A radio receiver has to hang on the side of a rock breaker's turret. This part carries it.

- Turret: a flat upright steel face with two M8 threads, level with each other and 100 mm apart. The datum is midway between them.
- Receiver: a plastic box 165 x 165 and 85 deep, about 1.5 kg, centred 135 below the datum. Four M6 x 16 screws on a 135 square pass 9 mm of its base. Its aerial points up from the middle of its top, and its plug points down.
- The M8 bolts must be reachable with the box in place.
- The turret shakes with every blow of the hammer, outdoors.
- 30 a year.

With so small a mass, thread length decides the thickness. The M6 screws stand 7 mm out of the box, so 8 mm plate gives them all of that in steel without the tips meeting the turret. I laser cut it from S355, then drill and tap it.

The plate is 155 wide, 5 inside the box on each side, and still leaves 10 from the M6 centres to the edge. It runs from 20 above the M8 holes to 220 below, just past the box's lower edge. The box ends 52 below the bolts, so a spanner gets at them, and the aerial rises between them. The two upper holes are 9 mm, which gives the M8 bolts some room.

CAD program (CadQuery, mm):

```python
"""Receiver plate."""

import cadquery as cq

BADGE_PITCH = 100
RECEIVER = (165, 165, 85)
RECEIVER_DROP = 135
RECEIVER_PLATE_T = 8
RECEIVER_SCREWS = (135, 135)
RECEIVER_M = 6

height = RECEIVER_DROP + 105

plate = (
    cq.Workplane("XY", origin=(0, 20 - height / 2, 0))
    .box(RECEIVER[0] - 10, height, RECEIVER_PLATE_T, centered=(True, True, False))
    .edges("|Z")
    .fillet(10)
    .faces(">Z")
    .workplane(origin=(0, 0, 0))
    .pushPoints([(-BADGE_PITCH / 2, 0), (BADGE_PITCH / 2, 0)])
    .hole(2 * 4.5)
    .faces(">Z")
    .workplane(origin=(0, -RECEIVER_DROP, 0))
    .rarray(*RECEIVER_SCREWS, 2, 2)
    .hole(RECEIVER_M)
)

result = plate
```
